One flat spring has to hold three tools of a pocketknife open or shut, in a layer where the openers' tangs are 1.6 mm thick, the corkscrew's is 1.08 mm beside a 0.5 mm washer, and all must stay free; 100,000 a year, used wet. From a datum midway between the pivots, y toward the handle's back, a can opener turns at (40, 0) and a cap lifter at (-40, 0), with tang flats at y = 4.15 that lift the spring 0.85 and 0.6 mm and steps that butt on it at x = ±46, while a corkscrew's square tang at (-13.2, 14.9) presses it down from 2.65 mm off its axis, pushes it 0.32 mm further down as it turns and needs a stop at 90°. Each tang wants about 0.3 mm of preload, fixed 2.94 mm rivets stand at (5, 7.6) and (34, 16), and levering a cap sends 480 N along the spring from the rear step.

Two lifts and a push down between them can add up in one piece, so the spring must be slim and bend evenly. It is stainless 420, blanked, hardened, tempered and ground to 1.66 mm, 0.06 mm over the openers' tangs and 0.08 mm over the corkscrew's with its washer, so that they stay free.

It rests on the two openers' tangs and is held down by the corkscrew's. At (5, 7.6) a slot, 3 mm wide and 3.7 mm long, lets it rise and fall but takes the thrust: 480 / (2.94 × 1.66) ≈ 98 MPa. The front arm tapers from about 3.2 mm deep near the slot to 2.3 mm near the can opener.

A notch seats the corkscrew's tang, and its rear shoulder stops that tool at 90°. The nose at each end takes an opener's step. The front head passes ahead of the rivet at (34, 16), and a tail fills the handle's back. With all three tools half open I estimate 1,030 MPa against a yield of about 1,200, which must be tested. On the rear flank of the boss round the slot, radii of 3 and 4 mm take up 3.07 mm of a 3.14 mm line. With 5 mm in place of the 4 mm they would need 3.58 mm, and the outline would fold back on itself by 0.44 mm, which no die can blank.

The part in CadQuery (millimetres):

```python
"""Opener backspring."""

from math import cos, degrees, radians, sin, tan
import cadquery as cq

FRONT_POST, REAR_POST = (40, 0), (-40, 0)
FULCRUM = (5, 7.6)
REAR_RIVET = (-13.2, 14.9)
RIVET_HOLE = 3
EYE_R = 3.2
TOOL_T = 1.6
SIDE_PLAY = 0.06
SPRING_T = TOOL_T + SIDE_PLAY
SEAT = 4.15
STOP = 6
PRELOAD = 0.25
WORM_PRELOAD = 0.13
SET = 0.1
FLEX = 0.8  # room in a spring's hole where it flexes past a rivet
WORM_WIRE = 2.7
WORM_FLAT = 5
WORM_SEAT = 0.98 * WORM_WIRE


def turned(angle, *corners, about=(0, 0)):
    """Corners (x, y, radius) turned about a point."""
    c, s, (x0, y0) = cos(radians(angle)), sin(radians(angle)), about
    return [(x0 + (x - x0) * c - (y - y0) * s, y0 + (x - x0) * s + (y - y0) * c, *r) for x, y, *r in corners]


def contour(*corners):
    """A closed line through corners (x, y), each rounded by its radius if it has one."""
    points = [cq.Vector(*c[:2]) for c in corners]
    line = cq.Workplane("XY")
    for i, (point, corner) in enumerate(zip(points, corners)):
        radius = corner[2] if len(corner) > 2 else 0
        back = (points[i - 1] - point).normalized()
        ahead = (points[(i + 1) % len(points)] - point).normalized()
        half = back.getAngle(ahead) / 2
        start = point + back * (radius / tan(half))
        line = line.lineTo(start.x, start.y) if i else line.moveTo(start.x, start.y)
        if radius:
            middle = point + (back + ahead).normalized() * (radius / sin(half) - radius)
            end = point + ahead * (radius / tan(half))
            line = line.threePointArc((middle.x, middle.y), (end.x, end.y))
    return line.close()


def sprung(x, preload, *corners, root):
    """Corners of a spring's arm, bent about its root to where they lie when free: its preload at x is drawn into the tang."""
    return turned(degrees(preload / (x - root[0])), *corners, about=root)


def arm(post, *back, root):
    """Underside and nose of the arm that bears on an end tool's tang, then its back."""
    way = 1 if post[0] > 0 else -1
    nose = post[0] + way * STOP
    return sprung(post[0] + way * SEAT / 2, -PRELOAD, (post[0] - way * 14, SEAT), (nose, SEAT, 0.3), (nose, 7, 1), *back, root=root)


BOSS_TOP = FULCRUM[1] + EYE_R
HEAD = [(48, 10.5, 1), (46.5, 15.8, 1.5), (42, 17.8, 15)]  # fills the handle's front corner
HEAD_X = 36.6  # clears the front rivet
TALL_HEAD = [(39.5, 7, 1.5), (39.5, 10.5, 1.5), *HEAD, (HEAD_X, 18.9, 0.8)]  # the same with the gap under it and its rear corner
BACK = [(-28, 19.9, 50), (-45, 14.2, 1), (-44.3, 12, 1), (-28, 16.9, 40)]  # fills the handle's back

# It lies on the tangs of both openers and the corkscrew's tang holds it down; a slot on the fulcrum guides it
# Both arms taper, so that it bends evenly along its length
x, y = REAR_RIVET
shoulder, hollow, seat, top = x - WORM_SEAT - 0.1, x - 3.6, y - WORM_SEAT + WORM_PRELOAD, BOSS_TOP + FLEX
boss = [(FULCRUM[0] + 5, 7.5, 4), (FULCRUM[0] + 2, top, 3), (FULCRUM[0] - 2, top, 3), (FULCRUM[0] - 4.5, 9.7, 4)]  # a last radius of 5 would overrun the rear flank
notch = [(x + WORM_FLAT, seat, 5), (hollow, seat, 2.2), (hollow, y + 1.9, 0.9), (shoulder, y + 2.7, 0.4), (shoulder, 19.7, 0.4)]
rear = arm(REAR_POST, (-32.5, 6.4, 20), root=REAR_RIVET)
front = arm(FRONT_POST, *TALL_HEAD, (HEAD_X, 6.4, 3), root=REAR_RIVET)

result = (
    contour((FULCRUM[0], 4.3, 20), *front, *boss, *notch, *BACK, (-20, 16.9, 2), (-20, 10, 6.5), *rear[::-1], (-13, 9.7, 24))
    .moveTo(FULCRUM[0], FULCRUM[1] + (SET + FLEX) / 2)
    .slot2D(FLEX - SET + RIVET_HOLE, RIVET_HOLE, 90)
    .extrude(SPRING_T / 2, both=True)
)
```
